Carries the rear bearing and angle sensor of a servo motor. Datum: shaft axis and joint face to the housing; rearward positive.

- Housing bore 49 mm, O-ring 46 x 1.5; a 2.5 mm pin at (23.8, 13.5) stands out 3 mm.
- Four M3 tie screws at (±14, ±23.5), heads seated at 5.7 mm.
- Bearing 8 x 22 x 7, from -12.5 to -5.5 mm, fixed both ways: 33 N across, 40 N rearward.
- Sensor stator 30 x 5 from 0 mm, coils 1.8 mm proud. It is turned, then held by three M2.5 clamps on radius 17.4.
- Circuit board 41.8 mm across at 15 mm, on two M2.5 screws at (±17.6, 0).
- Cover at 39 mm: lip 44.54 x 4.6 with an O-ring 41 x 1.5, M3 screws at (±20.9, ±14.5).
- Terminal box seat 26.6 mm above the axis: 9 mm lead hole at 22 mm, M3 screws 9 mm before and behind, a gasket ring 31 x 18 mm round all three.
- 7 mm screw heads pass at (±22.3, ±22.3).
- Dust and water jets outside (IP65), 100 °C inside; 5,000 yearly.

Bearing and sensor must share an axis, so their seats are bored in one chucking, in an A380 die casting whose room, hub and ears come from the die.

- The bearing lies in a hub 28 mm across, with 3 mm of wall, that reaches forward to -15 mm. A shoulder stops it in front, and a groove 23 x 1.1 behind takes a circlip that bears the 40 N.
- The sensor's seat is 30.04 mm, loose enough to turn it by hand. A 26.5 mm relief below clears its coils.
- The rear room is cast 42.2 mm wide at the floor and opens to 44 mm, so the board drops in.
- Behind the ears the body is only 36.6 mm high, with a round core of 48.6 mm, which leaves the corners open for the screw heads.
- The ears are 6 mm thick, milled to 5.7 mm under the tie screws.
- The top pad is milled flat for the box.

The model, in CadQuery:

```python
"""Rear shield."""

import math
import cadquery as cq

FRAME = 54
DRAFT = 1.5
DEEP_DRAFT = 0.8
STOCK = 0.5  # on the turned and milled faces of the die castings
GATE_STOCK = 0.6  # on their joint faces
LEAD_IN = 0.4
M3_CLEAR = 3.4
SPIGOT_D, SPIGOT_BORE, SPIGOT_L = 48.96, 42, 6
GROOVE_D, GROOVE_W, GROOVE_AT = 46.7, 2, 3
DOWEL_AT = (23.8, 13.5)
DOWEL_SLIP = 2.6
DOWEL_SLIP_DEPTH = 3.6
HOUSING_END_Y = 152
ARM_R = 1
CORE_D = 53
SEAT_UP = 26.6  # the terminal box's seat on housing and shield, milled at this height over the axis
TIE_X = 14
TIE_UP = 23.5
TIE_SEAT, TIE_SEAT_W = 5.7, 6  # height, milled to +-0.05 because the tie screws enter the motor's front flange by only 4.0 to 4.6, and width
LEAD_HOLE_D = 9
BASE_SCREW_OFF = 9
REAR_BEARING = (8, 22, 7)
REAR_BEARING_Y = 139.5
CIRCLIP_Y = REAR_BEARING_Y + REAR_BEARING[2]
BORE_GROOVE_D, BORE_GROOVE_W = 23, 1.1  # DIN 472
EAR_W, EAR_T = 37, 6
SHIELD_L = 39
BODY_W, BODY_H, BODY_R, BODY_D = 49.4, 36.6, 3, 48.6
PAD_W = 20
ROOM_FLOOR, ROOM_D, ROOM_MOUTH = 3, 42.2, 44
REAR_HUB_D, REAR_HUB_L, REAR_POCKET_FLOOR, REAR_PASSAGE = 28, 15, -1.5, 19
SIGNAL_HOLE_Y = 174
COVER_SCREW_X, COVER_SCREW_UP, COVER_THREAD_DEPTH = 20.9, 14.5, 7
RESOLVER_Y = 152
RESOLVER_SEAT, COIL_ROOM_D, COIL_ROOM_L = 30.04, 26.5, 2.5
FIXING_R, CLAMP_ANGLES, POST_ANGLES = 17.4, (30, 150, 270), (0, 180)
FACED_FLOOR_D = 40.8
POST_R = 17.6
COVER_SEAT_D, COVER_SEAT_DEPTH = 44.6, 5


def on_circle(radius, angle):
    return radius * math.cos(math.radians(angle)), radius * math.sin(math.radians(angle))


def corners(x, y):
    return [(x, y), (-x, y), (-x, -y), (x, -y)]


TIES = corners(TIE_X, TIE_UP)
COVER_SCREWS = corners(COVER_SCREW_X, COVER_SCREW_UP)
POSTS = [on_circle(POST_R, a) for a in POST_ANGLES]
FIXINGS = [on_circle(FIXING_R, a) for a in CLAMP_ANGLES] + POSTS


def turned(*points):
    """A profile of (radius, z), revolved about the axis."""
    return cq.Workplane("XZ").polyline(points).close().revolve(360, (0, 0), (0, 1))


def rounded_plate(width, length, radius):
    return cq.Sketch().rect(width, length).vertices().fillet(radius)


def discs(places, d, depth, z=0):
    return cq.Workplane("XY", origin=(0, 0, z)).pushPoints(places).circle(d / 2).extrude(depth)


def cross_outline(arm, top_stock=0):
    """The ears' outline: four flats on a round core, with the corners left open for the 7 mm screw heads."""
    return (
        cq.Sketch()
        .rect(FRAME, arm)
        .push([(0, top_stock / 2)])
        .rect(arm, FRAME + top_stock)
        .reset()
        .circle(CORE_D / 2)
        .clean()
        .vertices(">X or <X or >Y or <Y")
        .fillet(ARM_R)
    )


def bore_outline(d, mouth, floor, inner_d):
    """A seat from its chamfered mouth to its floor, and across that to the next bore."""
    way = math.copysign(LEAD_IN, floor - mouth)
    return [(d / 2 + LEAD_IN, mouth), (d / 2, mouth + way), (d / 2, floor), (inner_d / 2, floor)]


RESOLVER_Z, REAR_BEARING_Z, CIRCLIP_Z = (y - HOUSING_END_Y for y in (RESOLVER_Y, REAR_BEARING_Y, CIRCLIP_Y))
REAR_SEATS = [(FACED_FLOOR_D / 2, ROOM_FLOOR + 1.5), (FACED_FLOOR_D / 2, ROOM_FLOOR), *bore_outline(RESOLVER_SEAT, ROOM_FLOOR, RESOLVER_Z, COIL_ROOM_D),
              (COIL_ROOM_D / 2, RESOLVER_Z - COIL_ROOM_L),
              *bore_outline(REAR_BEARING[1], RESOLVER_Z - COIL_ROOM_L, REAR_BEARING_Z, REAR_PASSAGE)]
COVER_SEAT = [(COVER_SEAT_D / 2 + LEAD_IN, SHIELD_L), (COVER_SEAT_D / 2, SHIELD_L - 1), (COVER_SEAT_D / 2, SHIELD_L - COVER_SEAT_DEPTH),
              (ROOM_MOUTH / 2 - 0.3, SHIELD_L - COVER_SEAT_DEPTH - 0.6)]

parting, end, pad_top = -GATE_STOCK, SHIELD_L + STOCK, SEAT_UP + 0.9
spigot, hub = SPIGOT_D / 2, REAR_HUB_D / 2

# The rear body is a rounded block with a round core that stands out above and below.
block = (
    cq.Workplane("XY", origin=(0, 0, EAR_T))
    .placeSketch(rounded_plate(BODY_W, BODY_H, BODY_R))
    .extrude(end - EAR_T, taper=DEEP_DRAFT)
)
core = cq.Workplane("XY", origin=(0, 0, EAR_T)).circle(BODY_D / 2).extrude(end - EAR_T, taper=DEEP_DRAFT)
pad = (
    cq.Workplane("XY", origin=(0, pad_top / 2, EAR_T))
    .placeSketch(rounded_plate(PAD_W, pad_top, ARM_R))
    .extrude(end - EAR_T, taper=DEEP_DRAFT)
)
# the two long edges where the pad runs into the round core
body = (
    block.union(core)
    .union(pad)
    .edges()
    .filter(lambda e: e.Length() > SHIELD_L / 2 and 21 < e.Center().y < 23)
    .fillet(ARM_R)
)
ears = (
    cq.Workplane("XY", origin=(0, 0, parting))
    .placeSketch(cross_outline(EAR_W, top_stock=0.7))
    .extrude(EAR_T - parting, taper=DRAFT)
)

# joint face, cover face and the terminal box's seat
milled = cq.Workplane("XY", origin=(0, SEAT_UP - FRAME, 0)).box(2 * FRAME, 2 * FRAME, SHIELD_L, centered=(True, True, False))
shield = body.union(ears).intersect(milled)

# spigot with its O-ring groove, and the bearing hub inside it
groove_end, groove_start = -GROOVE_AT - GROOVE_W / 2, -GROOVE_AT + GROOVE_W / 2
shield = shield.union(
    turned(
        (0, -SPIGOT_L),
        (spigot - LEAD_IN, -SPIGOT_L),
        (spigot, -SPIGOT_L + 1),
        (spigot, groove_end),
        (GROOVE_D / 2, groove_end),
        (GROOVE_D / 2, groove_start),
        (spigot, groove_start),
        (spigot, 0),
        (0, 0),
    )
).union(turned((0, -SPIGOT_L), (hub + 0.5, -SPIGOT_L), (hub, -REAR_HUB_L), (0, -REAR_HUB_L)))

# cast pocket round the hub, and cast room
pocket = turned(
    (SPIGOT_BORE / 2, -SPIGOT_L),
    (SPIGOT_BORE / 2 - 0.4, REAR_POCKET_FLOOR),
    (hub + 2.2, REAR_POCKET_FLOOR),
    (hub + 0.5, -SPIGOT_L),
).edges(">Z").fillet(0.8)
room = turned(
    (0, end),
    (ROOM_MOUTH / 2, end),
    (ROOM_D / 2, ROOM_FLOOR + STOCK),
    (0, ROOM_FLOOR + STOCK),
).edges("<Z").fillet(0.8)
shield = shield.cut(pocket).cut(room)

# bored seats, circlip groove and passage
shield = (
    shield.cut(turned((0, REAR_SEATS[0][1]), *REAR_SEATS, (0, REAR_SEATS[-1][1])))
    .cut(turned((0, COVER_SEAT[0][1]), *COVER_SEAT, (0, COVER_SEAT[-1][1])))
    .cut(discs([(0, 0)], BORE_GROOVE_D, BORE_GROOVE_W, CIRCLIP_Z))
    .cut(discs([(0, 0)], REAR_PASSAGE, REAR_HUB_L + SHIELD_L, -REAR_HUB_L))
)

# tie screw seats, open to the outside
tie_seats = (
    cq.Workplane("XY", origin=(0, 0, TIE_SEAT))
    .pushPoints(corners(TIE_X, TIE_UP + TIE_SEAT_W / 2))
    .slot2D(2 * TIE_SEAT_W, TIE_SEAT_W, 90)
    .extrude(EAR_T - TIE_SEAT)
)
shield = (
    shield.cut(tie_seats)
    .cut(discs(TIES, M3_CLEAR, EAR_T))
    .cut(discs([DOWEL_AT], DOWEL_SLIP, DOWEL_SLIP_DEPTH))
    .cut(discs(FIXINGS, 2.5, -ROOM_FLOOR - SPIGOT_L, ROOM_FLOOR))
    .cut(discs(COVER_SCREWS, 3, -COVER_THREAD_DEPTH, SHIELD_L))
    .cut(discs(COVER_SCREWS, 2.5, -COVER_THREAD_DEPTH - 1, SHIELD_L))
)

# lead hole and base screws in the terminal box's seat
seat_origin = (0, SEAT_UP, SIGNAL_HOLE_Y - HOUSING_END_Y)
lead_hole = cq.Workplane("XZ", origin=seat_origin).circle(LEAD_HOLE_D / 2).extrude(10)
base_screws = (
    cq.Workplane("XZ", origin=seat_origin)
    .pushPoints([(0, BASE_SCREW_OFF), (0, -BASE_SCREW_OFF)])
    .circle(1.5)
    .extrude(10)
)
shield = shield.cut(lead_hole).cut(base_screws)

result = shield
```
